- End plate inside a gripper's housing; it holds motor, screw bearings and brake in line.
- Datum: housing seat x = 0, outward positive; y from the middle, z up from a plane 1.5 below the jaws' faces; mm.
- Housing: recess y ±33.8, z 24.2 to 87.8, corners R5.5; above it, free within y ±20 to z 98.7, with the housing's corners at (±20, 88) rounded R2. Behind the seat, a 34 bore on the screw axis, 10.5 deep. M4 threads at (±29.5, 29) and (±29.5, 83); 3 mm dowels at (±29.5, 35).
- Screw axis z 44: two bearings, 17 outside, 12 wide together, outer faces at x 6.3. Thrust 590 N either way.
- Bearing retainer outside: three M2.5 on a 24 circle.
- Brake, 32 round, inside: face at x −7.5, pilot 13.9, three M2.5 on a 24 circle; 0.4 Nm.
- Motor inside, axis z 79: pilot 22, M3 on 26 square. It must shift ±0.7 to tension a belt.
- Board carrier inside: M3 at (24.5, 47), (24.5, 68); its place varies by 0.4.

Bearing seat and dowel holes must agree, so they are cut in one clamping, in a plate milled from 6061-T6.

- **Plate and boss:** the plate is 6 mm thick. A 30 mm boss runs 7.5 mm inwards to the brake's face and gives the bearings their depth.
- **Bearing seat:** 17 mm, 11.7 deep, so the rings stand 0.3 mm proud and a retainer can clamp them. Behind them a 1.8 mm web takes the inward thrust: 590 / (π × 17 × 1.8) = 6 MPa in shear. Its 14 mm bore centres the brake.
- **M2.5 threads:** each hole is drilled 7.9 mm into 13.5 mm of metal, so the two sets would meet. They are turned 60° apart.
- **Dowels:** one hole and one short slot, so the spacing of the dowels can't jam the plate.
- **Motor:** pilot and screws sit in slots with 1.5 mm of travel.
- **Carrier:** 4 mm holes let its M3 screws shift by 0.5 mm.

The part in CadQuery (millimetres):

```python
"""Drive plate. Carries the motor in slots, and the screw's fixed bearings and the brake on its boss.

Drawn with X, Y and Z for the brief's y, z and x, and Z = 0 on the housing's seat.
PLATE_X, PLATE_FACE, BOSS_X, BEARING_FACE and BEARING_X count from the gripper's middle, 55 mm inward of that seat.
"""

import math
import cadquery as cq

FLOOR_Z = 24
BLOCK_Z = 88
PORT_Y = 29.5
PORT_ZS = (29, 83)
DOWEL_Z = 35
PLATE_X, RECESS_Y, RECESS_GAP, RECESS_R = 55, 34, 0.2, 5.5  # both ends are milled back to the plates' seats
PLATE_DOWELS, DOWEL_SLOT = [(y, DOWEL_Z) for y in (-PORT_Y, PORT_Y)], 1  # the drive plate takes the one at -y in a short slot, the one at +y in a hole
SCREW_Z = 44
PLATE_T, PLATE_GAP, BOSS_D, BOSS_X, BOSS_PCD, BOSS_THREAD = 6, 0.2, 30, 47.5, 24, 7
PLATE_FACE = PLATE_X + PLATE_T
FIXED_BEARING = (6, 17, 6)
BEARING_FACE = PLATE_FACE + 0.3  # the outer rings stand proud, so that the retainer clamps them at any width
BEARING_X, SHOULDER_BORE = BEARING_FACE - 2 * FIXED_BEARING[2], 14
CENTRES = 35
MOTOR_Z = SCREW_Z + CENTRES
MOTOR_W = 36
MOTOR_HOLES = 26
PILOT_D = 22
TENSION = 1.5
BRAKE_SCREWS, RETAINER_SCREWS = ([(BOSS_PCD / 2 * math.cos(math.radians(a + k * 120)), BOSS_PCD / 2 * math.sin(math.radians(a + k * 120))) for k in range(3)] for a in (90, 30))
TRAY_NUT_Y = 24.5
TRAY_NUTS = [(1, 47), (1, 68), (-1, 47)]  # which end, and height
TRAY_SCREW_HOLE = 4
THREADS = {2.5: (0.45, 2.05), 3: (0.5, 2.5), 4: (0.7, 3.3), 5: (0.8, 4.2), 6: (1, 5)}  # pitch, tap drill
CLEARANCE = {2.5: 2.9, 3: 3.4, 4: 4.5}
DRILL_POINT = 140
LEAD_IN = 0.3


def drill_depth(size, thread):
    """A blind tapped hole is drilled two pitches past its thread."""
    return thread + 2 * THREADS[size][0]


def point_length(d, angle=DRILL_POINT):
    return d / 2 * math.tan(math.radians(90 - angle / 2))


def tapped_hole(size, thread):
    """Down from z = 0: lead-in, thread, and the tap drill's end."""
    r, core, depth = size / 2, THREADS[size][1] / 2, drill_depth(size, thread)
    return (
        cq.Workplane("XZ")
        .polyline([
            (0, 0), (r + LEAD_IN, 0), (r, -LEAD_IN), (r, -thread),
            (core, -thread), (core, -depth), (0, -depth - point_length(2 * core)),
        ])
        .close()
        .revolve(360, (0, 0, 0), (0, 1, 0))
    )


def drive_plate_corners():
    gap = RECESS_GAP + PLATE_GAP
    x1, y0, y1 = RECESS_Y - gap, FLOOR_Z + gap, BLOCK_Z - gap
    tab = MOTOR_W / 2 + 0.5
    half = [(x1, y0), (x1, y1), (tab, y1), (tab, MOTOR_Z + tab)]
    return half + [(-x, y) for x, y in reversed(half)]


ports = [(y, z) for y in (-PORT_Y, PORT_Y) for z in PORT_ZS]
tray = [(TRAY_NUT_Y, z) for end, z in TRAY_NUTS if end == 1]
slot_dowel, round_dowel = PLATE_DOWELS

# outline, with the motor's tab on top
plate = (
    cq.Workplane("XY")
    .polyline(drive_plate_corners())
    .close()
    .extrude(PLATE_T)
    .edges(cq.selectors.BoxSelector((-19, 87, -1), (19, 88, PLATE_T + 1)))
    .fillet(4.5)
    .edges("|Z and (<X or >X)")
    .fillet(RECESS_R - PLATE_GAP)
    .edges("|Z and >Y")
    .fillet(3)
)

# boss and bearing seat
plate = (
    plate.faces("<Z")
    .workplane(origin=(0, SCREW_Z, 0))
    .circle(BOSS_D / 2)
    .extrude(PLATE_X - BOSS_X)
    .faces(">Z")
    .workplane(origin=(0, SCREW_Z, 0))
    .cboreHole(SHOULDER_BORE, FIXED_BEARING[1], PLATE_FACE - BEARING_X)
)
plate = plate.faces(">Z").edges(cq.selectors.RadiusNthSelector(-1)).chamfer(LEAD_IN)
plate = plate.faces("<Z").edges(cq.selectors.RadiusNthSelector(0)).chamfer(LEAD_IN)

# retainer screws from the outer face, brake screws from the boss
boss_screw = tapped_hole(2.5, BOSS_THREAD)
for x, y in RETAINER_SCREWS:
    plate = plate.cut(boss_screw.translate((x, SCREW_Z + y, PLATE_T)))
for x, y in BRAKE_SCREWS:
    plate = plate.cut(
        boss_screw.rotate((0, 0, 0), (1, 0, 0), 180).translate((x, SCREW_Z + y, BOSS_X - PLATE_X))
    )

# motor slots
plate = (
    plate.faces(">Z")
    .workplane(origin=(0, MOTOR_Z, 0))
    .slot2D(TENSION + PILOT_D + 0.2, PILOT_D + 0.2, 90)
    .cutThruAll()
    .faces(">Z")
    .workplane(origin=(0, MOTOR_Z, 0))
    .rarray(MOTOR_HOLES, MOTOR_HOLES, 2, 2)
    .slot2D(TENSION + CLEARANCE[3], CLEARANCE[3], 90)
    .cutThruAll()
)

# screw holes for the housing's ribs and for the board carrier, and the dowels
plate = (
    plate.faces(">Z")
    .workplane(origin=(0, 0, 0))
    .pushPoints(ports)
    .hole(CLEARANCE[4])
    .faces(">Z")
    .workplane(origin=(0, 0, 0))
    .pushPoints(tray)
    .hole(TRAY_SCREW_HOLE)
    .faces(">Z")
    .workplane(origin=(0, 0, 0))
    .pushPoints([round_dowel])
    .hole(3)
    .faces(">Z")
    .workplane(origin=(0, 0, 0))
    .pushPoints([slot_dowel])
    .slot2D(DOWEL_SLOT + 3, 3)
    .cutThruAll()
)
plate = plate.edges(
    cq.selectors.BoxSelector((-PORT_Y - 2.5, DOWEL_Z - 2, -0.1), (PORT_Y + 2.5, DOWEL_Z + 2, 0.1))
).chamfer(LEAD_IN)

result = plate
```
